Sixty quadcopters a year need a plate that closes the underside of a printed body, clamps the four arms and carries the electronics. From the body's centre, in mm aft and to the right, M3 screws pass at (-95, ±15), (92, ±7) and (±31, ±18.5). Each arm adds four, mirrored to all corners: (65.3, 30.8), (71.8, 28.2), (68.6, 15.9) and (59.3, 13.7). Two 2.9 mm pegs on the body, at (-82, 13) and (82, -13), locate the plate. Two circuit boards hang below on four M3 screws at 30.5 mm square about the centre, and their wires rise through the plate 36 mm fore and aft of it, the battery's unfused leads among them. Rubber edging, 0.7 mm thick, lines both openings. A USB plug needs clearance at the left edge, at mid-length. A landing puts up to 6.6 N m into each arm's root. Beside the boards, the housing below leaves 44.6 mm of width. The body's underside is flat from a downward step at -103 to 98, where it starts to rise.

This is a flat piece with many holes, so it is laser-cut from sheet. I choose 2 mm 6061-T6, because the boards' screws need threads from below and press nuts can be squeezed into it. Carbon plate would be lighter but would not take them. The plate is anodised black.

The body is 44 mm wide and 199.5 long. An ear at each arm reaches out under it, so that the two outer arm screws clamp against metal.

One peg stands in a 3.2 mm hole. The other stands in a slot 4.6 mm long that points to the first, so the plate is located without fighting the print's length. For the same reason the screw holes are 3.6 mm.

Two windows, 22 x 26.6 mm with 4 mm corners, pass the wires between the screw rows. The edging goes on before any wire is drawn through, so that the cut metal can't chafe the leads; it leaves 20.6 x 25.2 mm clear. Four 4.2 mm holes take the press nuts, and a shallow notch clears the USB plug.

CAD program (FreeCAD, mm):

```python
"""Floor plate. The backbone, with an ear under each arm's root."""

from math import atan, cos, degrees, radians, sin
import FreeCAD as App
import Part
from FreeCAD import Vector

WALL = 1.8  # printed shells
SIDES = (1, -1)  # right, left
MOTOR_X, MOTOR_Y = 112, 142
CORNERS = {"front right": (-1, 1), "front left": (-1, -1), "rear right": (1, 1), "rear left": (1, -1)}
CHIN_X = -103
HALF = 25
KEEL_Z = 101
SWEEP = 22
ARM_L = (MOTOR_Y - HALF) / cos(radians(SWEEP))
ROOT_X = MOTOR_X - ARM_L * sin(radians(SWEEP))
PRESS_NUT_HOLE = 4.2
PLATE_T, PLATE_HALF, PLATE_X, PLATE_WINDOW = 2, 22, (CHIN_X + 0.5, 97), (36, 22, 26.6, 4)  # window: middle, length, width, radius
USB_NOTCH = (18, 4.4)
PEGS = [(-82, 13), (82, -13)]
PEG_HOLE = 3.2
PEG_SLOT = 4.6
FLOOR_HOLE = 3.6  # ISO 273 coarse for M3: the plate's screws lie far apart in printed pieces
TRAY_Z = 111
FRONT_HOLES = [(-95, 15), (-95, -15)]
TAIL_HOLES = [(92, 7), (92, -7)]
PILLAR_PITCH = (62, 37)
LUG_L = 10.1
LUG_BOLTS = [(5.6, -1.6), (5.6, 5.4)]
TONGUE_BOLTS = [(-7, 7), (-12.5, -0.8)]
STACK_PITCH = 30.5


def square(pitch_x, pitch_y=None):
    return [(x * pitch_x / 2, y * (pitch_y or pitch_x) / 2) for x in SIDES for y in SIDES]


def heading(end, side, sweep):
    return Vector(end * sin(radians(sweep)), side * cos(radians(sweep)), 0)


def on_arm(end, side, u, v, z):
    """A point of an arm. end: -1 front, 1 rear."""
    across = Vector(end * cos(radians(SWEEP)), -side * sin(radians(SWEEP)), 0)
    return Vector(end * ROOT_X, side * HALF, z) + heading(end, side, SWEEP) * u + across * v


ARM_INSERTS = {name: [on_arm(*corner, u, v, KEEL_Z) for u, v in TONGUE_BOLTS] for name, corner in CORNERS.items()}
LUG_INSERTS = [on_arm(*corner, u, v, TRAY_Z - WALL) for corner in CORNERS.values() for u, v in LUG_BOLTS]


def plate_holes():
    arm_holes = [(place.x, place.y) for places in [*ARM_INSERTS.values(), LUG_INSERTS] for place in places]
    return FRONT_HOLES + TAIL_HOLES + square(*PILLAR_PITCH) + arm_holes


def round_corners(shape, radius):
    """Fillet all upright edges."""
    return shape.makeFillet(radius, [e for e in shape.Edges if e.BoundBox.ZLength > PLATE_T / 2])


def hole(x, y, diameter):
    return Part.makeCylinder(diameter / 2, PLATE_T, Vector(x, y, 0))


def slot(x, y, length, width, angle=0):
    """A slot through the plate. length: overall."""
    r = width / 2
    h = length / 2 - r
    wire = Part.Wire([
        Part.LineSegment(Vector(-h, -r, 0), Vector(h, -r, 0)).toShape(),
        Part.Arc(Vector(h, -r, 0), Vector(h + r, 0, 0), Vector(h, r, 0)).toShape(),
        Part.LineSegment(Vector(h, r, 0), Vector(-h, r, 0)).toShape(),
        Part.Arc(Vector(-h, r, 0), Vector(-h - r, 0, 0), Vector(-h, -r, 0)).toShape(),
    ])
    shape = Part.Face(wire).extrude(Vector(0, 0, PLATE_T))
    shape.Placement = App.Placement(Vector(x, y, 0), App.Rotation(Vector(0, 0, 1), angle))
    return shape


middle, length, width, radius = PLATE_WINDOW
(u, near), (_, far) = LUG_BOLTS
edge, across = LUG_L - u, Vector(*PEGS[1], 0) - Vector(*PEGS[0], 0)

plate = Part.makeBox(PLATE_X[1] - PLATE_X[0], 2 * PLATE_HALF, PLATE_T, Vector(PLATE_X[0], -PLATE_HALF, 0))
ears = []
for end, side in CORNERS.values():
    ear = [on_arm(end, side, a, b, 0) for a, b in [(-HALF / 2, near - edge), (LUG_L, near - edge), (LUG_L, far + edge), (-HALF / 2, far + edge)]]
    ear = ear[::-end * side]
    ears.append(Part.Face(Part.makePolygon(ear + ear[:1])).extrude(Vector(0, 0, PLATE_T)))
plate = round_corners(plate.multiFuse(ears).removeSplitter(), 3)

cuts = []
for x in (-middle, middle):
    window = Part.makeBox(length, width, PLATE_T, Vector(x - length / 2, -width / 2, 0))
    cuts.append(round_corners(window, radius))
cuts += [hole(x, y, FLOOR_HOLE) for x, y in plate_holes()]
cuts.append(hole(*PEGS[0], PEG_HOLE))
cuts.append(slot(*PEGS[1], PEG_SLOT, PEG_HOLE, degrees(atan(across.y / across.x))))
cuts += [hole(x, y, PRESS_NUT_HOLE) for x, y in square(STACK_PITCH)]
cuts.append(slot(0, -PLATE_HALF, *USB_NOTCH))

result = plate.cut(cuts)
Part.show(result)
```
